Six suction cups pick up card for a fast robot, and one plate must hold them in a common plane. The plate hangs under a 37 mm square block on the robot's tool axis, fixed by M3 screws at ±14.5, ±14.5 from that axis. The cups form two rows at y ±60, with x -65, 0 and 65. Each has an M6 threaded stem, a 12 mm collar below the plate and a nut above it. The smallest card is 170 x 160 mm, and the plate should not overhang it. Together the cups pull 92 N, and pressing on a stack puts 150 N on them. The tool spins at up to 2,000°/s, so weight far from the axis costs time. Yearly number: 500.

The plate should be light, flat and stiff enough for 150 N. Phenolic laminate is half as dense as aluminium and comes as flat sheet, so I mill the outline and holes from 5 mm stock.

At 154 x 140 mm it ends 10 to 12 mm beyond the cup centres, enough for the 12 mm collars, and stays inside the smallest card.

Two windows, 37 x 82 mm, take out material that carries little and lies away from the spin axis. They save about 40 g. A 59 mm wide middle remains and carries the load to the block. One row takes 75 N, 45.5 mm from the nearest screws, whose holes leave 52 mm of width: 75 x 45.5/(52 x 5²/6) = 16 MPa, modest for this laminate.

Stem holes are 6.2 mm and screw holes 3.4 mm, all plain, because nuts and the block provide the threads. Corners have a 4 mm radius, which an 8 mm cutter leaves in the windows.

CAD program (FreeCAD, mm):

```python
"""Gripper plate."""

import FreeCAD as App
import Part
from FreeCAD import Vector

CLEAR = {3: 3.4, 4: 4.5, 5: 5.5, 8: 9}
BLOCK_SCREW = 14.5
TOOL_PLATE, TOOL_CORNER = (154, 140, 5), 4
TOOL_WINDOW, TOOL_WINDOW_X = (37, 82), 48
CUPS = [(x, y) for y in (-60, 60) for x in (-65, 0, 65)]
STEM_D = 6
BLOCK_SCREWS = [(sx * BLOCK_SCREW, sy * BLOCK_SCREW) for sx in (-1, 1) for sy in (-1, 1)]


def rounded_plate(length, width, height, radius, x=0):
    box = Part.makeBox(length, width, height, Vector(x - length / 2, -width / 2, 0))
    corners = [e for e in box.Edges if e.BoundBox.ZLength > height / 2]
    return box.makeFillet(radius, corners)


def hole(shape, d, z0, z1, at):
    return shape.cut([Part.makeCylinder(d / 2, z1 - z0, Vector(x, y, z0)) for x, y in at])


plate = rounded_plate(*TOOL_PLATE, TOOL_CORNER)
plate = plate.cut([
    rounded_plate(*TOOL_WINDOW, TOOL_PLATE[2], TOOL_CORNER, x)
    for x in (-TOOL_WINDOW_X, TOOL_WINDOW_X)
])
plate = hole(plate, STEM_D + 0.2, 0, TOOL_PLATE[2], CUPS)
plate = hole(plate, CLEAR[3], 0, TOOL_PLATE[2], BLOCK_SCREWS)

result = plate
Part.show(result)
```
